This is the moving half of a braked prosthetic knee: it carries the thigh, turns on the axle and works the damper. Datum: the knee axis at mid-width, leg straight.

- Axle 22 mm, in two needle bearings 28 mm outside and 14 long; thrust washers at 23.4 mm on both sides.
- A ring magnet, 31 mm bore and 3 mm thick, on one side, 18 mm out.
- Damper rod's eye: 10 mm wide, 17 mm across, on an 8 x 30 mm pin 25.5 mm behind and 7.5 above. It pushes with up to 7.6 kN.
- On top, at 23 mm: an alignment pyramid with M20 x 1 stud, 9 mm long, and two 3 mm lock pins 13.2 mm to each side, 4.5 deep.
- Straight, it lands on two bumpers 24 mm ahead, their tops 9.3 mm up, within 15 mm of the middle, with 4 kN.
- Bent 125 degrees, a stop meets it 21 to 27 mm behind and 2.7 mm below, in its own frame.
- 3,000 a year; light.

Five interfaces on different sides must agree with one axis, and the part swings with the leg. I mill it from 7075-T6, probing the first bearing seat to centre the second.

The hub has a 17.5 mm radius and a 26 mm bore; the bearing seats are 27.96 mm for a press fit. Bosses of 30.9 mm run out to the washers, and one carries the magnet.

Behind, the lever is a fork with a 10.4 mm gap and two tines 9.8 mm thick. The pin bears 7,600 / (2 x 9.8 x 8) = 48 MPa. At the fork's floor, 9 mm from the pin, bending makes about 50 MPa. The lever's flat underside, 2.7 mm below the axis, meets the bent stop.

In front, a nose 30 mm wide and 13.7 high lands on both bumpers: 4 kN at 6.5 mm make 28 MPa at its root. The M20 x 1 thread is 11 mm deep, and its drill opens into the bore; the stud ends 3 mm above the axle.

The two lock pin holes aren't milled with the rest, and the program leaves them out: the thread comes tight at no set angle, and they would miss the pyramid's holes. Tighten the pyramid to 110 N m first, then drill them through it, 2.95 mm across and 5 deep in the head.

The part in FreeCAD (millimetres):

```python
"""Knee head."""

import math
import FreeCAD as App
import Part
from FreeCAD import Vector

LEVER = (25.5, 7.5)  # upper damper pivot, behind and above the knee axis
BOND = 0.1  # glue line, on the diameter
TIGHT = 0.03
LEAD_IN = 0.4
STUD = 20
STUD_PITCH = 1
HUB_R, HUB_HALF, HEAD_HALF, HEAD_TOP, HEAD_REAR = 17.5, 18, 23.4, 23, 18.5
LEVER_R, LEVER_HALF, FORK_HALF, FORK_FLOOR = 10.2, 15, 5.2, 16.5
NOSE_R, NOSE_UNDER, HEAD_FILLET = 30.5, 9.3, 3.4  # the nose lands on the bumpers
HEAD_THREAD, HEAD_DRILLED = 11, 14  # for the pyramid
NEEDLE = (22, 28, 14)
NEEDLE_SEAT, NEEDLE_SHOULDER = NEEDLE[1] - 0.04, 26
MAGNET = (31, 35, 3)
HEAD_BOSS = MAGNET[0] - BOND
PIN_D = 7.98
LEVER_UNDER = LEVER[1] - LEVER_R
LEVER_TOP = LEVER[1] + LEVER_R
SIDES = (-1, 1)


def outline(points):
    """A closed face in XZ through the points; a third number is the radius of the arc that leads to its point, turning left."""
    edges = []
    for a, b in zip(points, [*points[1:], points[0]]):
        start, end = Vector(a[0], 0, a[1]), Vector(b[0], 0, b[1])
        if len(b) > 2:
            chord = end - start
            sagitta = b[2] - math.sqrt(max(b[2]**2 - (chord.Length / 2)**2, 0))
            outward = Vector(chord.z, 0, -chord.x).normalize()
            middle = (start + end) * 0.5 + outward * sagitta
            edges.append(Part.Arc(start, middle, end).toShape())
        else:
            edges.append(Part.LineSegment(start, end).toShape())
    return Part.Face(Part.Wire(edges))


def extrude_both(face, half):
    return face.translated(Vector(0, -half, 0)).extrude(Vector(0, 2 * half, 0))


def bore(at, way, d, depth):
    return Part.makeCylinder(d / 2, depth, Vector(*at), Vector(*way))


def mouth(at, way, d):
    """The lead-in of a bore."""
    return Part.makeCone(d / 2 + LEAD_IN, d / 2 - LEAD_IN, 2 * LEAD_IN, Vector(*at), Vector(*way))


def seat_across(x, z, d, half):
    """A bore along y through a piece that is twice half wide, with a lead-in at both ends."""
    cuts = [bore((x, -half, z), (0, 1, 0), d, 2 * half)]
    for side in SIDES:
        cuts.append(mouth((x, side * half, z), (0, -side, 0), d))
    return cuts


def head_solid(lever):
    """The knee head from the side: hub and crown, and in the middle also nose and lever."""
    if not lever:
        profile = outline([(-HUB_R, 0), (HUB_R, 0, HUB_R), (HEAD_REAR, HEAD_TOP), (-HUB_R, HEAD_TOP)])
        return extrude_both(profile, HUB_HALF)
    tip = (-math.sqrt(NOSE_R**2 - NOSE_UNDER**2), NOSE_UNDER)
    corners = [
        (-HUB_R, NOSE_UNDER),
        (math.sqrt(HUB_R**2 - LEVER_UNDER**2), LEVER_UNDER),
        (HUB_R + (HEAD_REAR - HUB_R) * LEVER_TOP / HEAD_TOP, LEVER_TOP),
    ]
    profile = outline([
        (-HUB_R, 0),
        (*corners[1], HUB_R),
        (LEVER[0], LEVER_UNDER),
        (LEVER[0], LEVER_TOP, LEVER_R),
        corners[2],
        (HEAD_REAR, HEAD_TOP),
        (-HUB_R, HEAD_TOP),
        (*tip, NOSE_R),
        corners[0],
    ])
    solid = extrude_both(profile, LEVER_HALF)
    edges = [
        e for e in solid.Edges
        if any((e.CenterOfMass - Vector(x, 0, z)).Length < 1e-3 for x, z in corners)
    ]
    return solid.makeFillet(HEAD_FILLET, edges)


head = head_solid(False).fuse(head_solid(True)).removeSplitter()
head = head.fuse(bore((0, -HEAD_HALF, 0), (0, 1, 0), HEAD_BOSS, 2 * HEAD_HALF)).removeSplitter()

cuts = [
    Part.makeBox(30, 2 * FORK_HALF, 60, Vector(FORK_FLOOR, -FORK_HALF, -30)),
    bore((0, -HEAD_HALF, 0), (0, 1, 0), NEEDLE_SHOULDER, 2 * HEAD_HALF),
]
for side in SIDES:
    cuts.append(bore((0, side * HEAD_HALF, 0), (0, -side, 0), NEEDLE_SEAT, NEEDLE[2]))
    cuts.append(mouth((0, side * HEAD_HALF, 0), (0, -side, 0), NEEDLE_SEAT))
cuts += seat_across(*LEVER, PIN_D - TIGHT, LEVER_HALF)
cuts.append(bore((0, 0, HEAD_TOP), (0, 0, -1), STUD, HEAD_THREAD))
cuts.append(bore((0, 0, HEAD_TOP), (0, 0, -1), STUD - STUD_PITCH, HEAD_DRILLED))
cuts.append(mouth((0, 0, HEAD_TOP), (0, 0, -1), STUD))
# As milled: the lock pins' holes are drilled later, through the tightened pyramid
for tool in cuts:
    head = head.cut(tool)

result = head.removeSplitter()
Part.show(result)
```
